This door closes the battery bay under a toy quadcopter and is opened by hand, without tools. From the aircraft's centre (x right, y forward, z up), the bay's mouth lies at z = -16.5, from x = -10.45 to 10.45 and y = -21.75 to 19.9. Two 1.0 mm hinge pins lie along x at y = 20.9, z = -15.1, each reaching from 6.4 to 11.4 mm off centre. The frame grips them from 9.3 mm outward; from 6.3 to 9.3 mm it leaves a slot for a knuckle, and above the slot its front wall ends in an outer edge at y = 20.8, z = -12.9. At the rear the frame has a bar, y = -25.0 to -24.1, with its top at z = -10.4 along the inner edge and falling outward by 12°. On the left a side box reaches to x = -16.7 between y = -20.3 and -9.5; forward of y = -18.6 its outer and front walls are missing below z = -10.5, so that fingers can reach the battery plug. The 9.5 g cell's underside is at z = -14.7 and needs room to swell; in a 1.5 m fall it brings 0.14 J. The feet stand at z = -18.2. We build 60,000 a year.

It has to hold a falling cell yet open with a fingernail, so only the latch springs. The plate is ABS, moulded, 1.1 mm thick, which leaves 0.7 mm under the cell. Four ribs 1.4 deep stiffen it and end 0.3 above the feet's level, so in a hard landing they meet the floor before the plate bows far.

A tongue 8.2 wide rises behind the bar, and two slits free its foot so that it can bend. Its two hooks overlap the bar by 0.5. They are raked by 12°, so the cell's push draws them in instead of sliding them off. A small nub takes the finger.

The knuckles have 1.2 mm bores for the pins, and toes that meet the frame at 140° as the open stop. The hatch also carries the missing corner of the side box, so opening it bares the plug. Two slide pins core the knuckles.

The part in CadQuery (millimetres):

```python
"""Battery hatch."""

from math import radians, tan
import cadquery as cq

WALL = 0.9
FINE_DRAFT = 0.6
PLAY = 0.1
BODY_Y = 22.8
SLIT_W = 0.9
DECK_TOP, BOX_BOTTOM = -7.3, -16.5
DECK_UNDER = DECK_TOP - WALL
BOX_X = 11.5
BOX_R = 1.5
BAY_X, BAY_Y, BAY_FRONT = 10.45, 21.75, 19.9
SIDE_X, SIDE_Y0, SIDE_Y1 = -16.7, -20.3, -9.5
SIDE_SEAM = -10.5  # below it the side box's outer and front walls open with the hatch and bare the plug
TONGUE_W, TONGUE_T, TONGUE_TOP, TONGUE_LAND, HATCH_HOOK_W = 8.2, 1.15, -8.7, 0.7, 2.0
TONGUE_ROOT = -19.0  # two slits free its foot up to here, which keeps its strain near 1 %
CATCH, CATCH_RAKE = 0.5, 12  # the rake draws the hooks in under the cell's load
BAR_Y = -25.0
BAR_Z1 = -10.4
TONGUE_Y = BAR_Y + WALL + PLAY
NUB_W = 2.2
NUB_Z = -14.3
NUB_H = 1.0
KNUCKLE_R, KNUCKLE_W, HINGE_X, HINGE_Y, HINGE_Z = 1.5, 2.6, 9.3, 20.9, -15.1
HATCH_GAP, HATCH_TOP, HATCH_FRONT, SHOULDER = 0.2, BOX_BOTTOM + 1.1, 18.9, 18.3  # its front edge swings 0.3 clear of the wall, its shoulders of the hinge ears
RIB_XS, RIB_T, RIB_H, RIB_RAMP = (-7.8, -2.8, 2.8, 7.8), 1.1, 1.4, 2.4  # under the hatch; in a hard landing they meet the floor after 0.3 of bow
VENT_X, VENT_SLOT = 5.5, (14, 1.6)
PIN_D = 1.0


def block(x0, x1, y0, y1, z0, z1, corner=0, draft=0):
    """A block that has its sizes at z0 and narrows by the draft toward z1."""
    plane = cq.Plane(origin=((x0 + x1) / 2, (y0 + y1) / 2, z0), xDir=(1, 0, 0), normal=(0, 0, z1 - z0))
    outline = cq.Sketch().rect(abs(x1 - x0), abs(y1 - y0))
    if corner:
        outline = outline.vertices().fillet(corner)
    return cq.Workplane(plane).placeSketch(outline).extrude(abs(z1 - z0), taper=draft)


def bay(gap=0.0):
    """The battery bay with the plug's side box, open below; with a gap, the hatch's outline."""
    return block(gap - BAY_X, BAY_X - gap, gap - BAY_Y, BAY_FRONT - gap, BOX_BOTTOM, DECK_UNDER, 0.6, FINE_DRAFT).union(
        block(SIDE_X + 1.05 + gap, 0, SIDE_Y0 + 1.05 + gap, SIDE_Y1 - 1.05 - gap, BOX_BOTTOM, DECK_UNDER, 0.6, FINE_DRAFT)
    )


def rake(y):
    """Height of the bar's top, which falls outward."""
    return BAR_Z1 + (y - BAR_Y - WALL) * tan(radians(CATCH_RAKE))


def hatch_rib(y0, y1):
    return (
        cq.Workplane("YZ")
        .polyline([(y0, BOX_BOTTOM), (y0 + RIB_RAMP, BOX_BOTTOM - RIB_H), (y1 - RIB_RAMP, BOX_BOTTOM - RIB_H), (y1, BOX_BOTTOM)])
        .close()
        .extrude(RIB_T, both=True)
        .intersect(block(-RIB_T / 2, RIB_T / 2, y0 - 1, y1 + 1, BOX_BOTTOM, BOX_BOTTOM - RIB_H, draft=1))
    )


def make_battery_hatch():
    top = HATCH_TOP
    knuckle_x = HINGE_X - HATCH_GAP
    hatch = bay(HATCH_GAP).intersect(block(SIDE_X, BOX_X, -BODY_Y, HATCH_FRONT, BOX_BOTTOM, top))
    vents = (
        cq.Workplane("XY", origin=(0, 0, BOX_BOTTOM))
        .pushPoints([(-VENT_X, 0), (VENT_X, 0)])
        .slot2D(*VENT_SLOT, angle=90)
        .extrude(top - BOX_BOTTOM)
    )
    hatch = hatch.cut(vents)
    hatch = hatch.cut(block(-TONGUE_W / 2 - SLIT_W, TONGUE_W / 2 + SLIT_W, -BODY_Y, TONGUE_ROOT, BOX_BOTTOM, top))
    for side in (1, -1):
        hatch = hatch.cut(block(side * knuckle_x, side * BOX_X, SHOULDER, BODY_Y, BOX_BOTTOM, top))

    # Corner of the side box
    x0, x1, y0, y1 = SIDE_X + PLAY, -BOX_X - HATCH_GAP, SIDE_Y0 + BOX_R + 0.8, SIDE_Y1 - PLAY
    corner = block(x0, 0, -BODY_Y, y1, BOX_BOTTOM, SIDE_SEAM - HATCH_GAP, 1.2, FINE_DRAFT).intersect(
        block(x0 - 1, x1, y0, 0, BOX_BOTTOM, SIDE_SEAM, draft=FINE_DRAFT)
    )
    hatch = hatch.union(corner)
    hatch = hatch.cut(block(x0 + RIB_T, 0, -BODY_Y, y1 - RIB_T, SIDE_SEAM, top, 0.3, FINE_DRAFT))

    # Hinge knuckles, whose toes are the open stop
    front, toe = HINGE_Y + KNUCKLE_R, BOX_BOTTOM - RIB_H
    for x in (-knuckle_x, knuckle_x - KNUCKLE_W):
        knuckle = (
            cq.Workplane("YZ", origin=(x, 0, 0))
            .moveTo(HATCH_FRONT - 2 * RIB_RAMP, BOX_BOTTOM)
            .lineTo(HATCH_FRONT - WALL, toe)
            .lineTo(front, toe)
            .lineTo(front, HINGE_Z)
            .threePointArc((HINGE_Y, HINGE_Z + KNUCKLE_R), (HINGE_Y - KNUCKLE_R, HINGE_Z))
            .lineTo(HINGE_Y - KNUCKLE_R - 0.3, top)
            .lineTo(HATCH_FRONT - 2 * RIB_RAMP, top)
            .close()
            .moveTo(HINGE_Y, HINGE_Z)
            .circle(PIN_D / 2 + PLAY)
            .extrude(KNUCKLE_W)
        )
        hatch = hatch.union(knuckle)

    # Tongue, the only part that springs; the outer edge of its top is a lead-in for the bar
    back = TONGUE_Y + TONGUE_T
    tongue = (
        cq.Workplane("YZ")
        .polyline([
            (TONGUE_Y, BOX_BOTTOM), (TONGUE_ROOT, BOX_BOTTOM), (TONGUE_ROOT, top), (back + 0.3, top), (back, top + 0.3), (back - 0.05, TONGUE_TOP),
            (back - 0.05 - TONGUE_LAND, TONGUE_TOP), (TONGUE_Y + 0.06, TONGUE_TOP - 0.9),
        ])
        .close()
        .extrude(TONGUE_W / 2, both=True)
    )
    hatch = hatch.union(tongue)

    # Two raked hooks and the finger nub
    tip, root = TONGUE_Y - PLAY - CATCH, TONGUE_Y + 0.4
    for x in (-TONGUE_W / 2, TONGUE_W / 2 - HATCH_HOOK_W):
        hook = (
            cq.Workplane("YZ", origin=(x, 0, 0))
            .polyline([(root, rake(root) + 0.05), (back - 0.05 - TONGUE_LAND, TONGUE_TOP), (tip, BAR_Z1 + 0.4), (tip, rake(tip) + 0.05)])
            .close()
            .extrude(HATCH_HOOK_W)
        )
        hatch = hatch.union(hook)
    hatch = hatch.union(block(-NUB_W / 2, NUB_W / 2, TONGUE_Y - 0.5, root, NUB_Z - NUB_H / 2, NUB_Z + NUB_H / 2))

    # Ribs: two run back to the tongue's root, two forward under the knuckles
    for x in RIB_XS:
        rib = hatch_rib(TONGUE_ROOT, HATCH_FRONT - 0.2) if abs(x) < TONGUE_W / 2 else hatch_rib(0.5 - BAY_Y, HINGE_Y)
        hatch = hatch.union(rib.translate((x, 0, 0)))
    return hatch


result = make_battery_hatch()
```
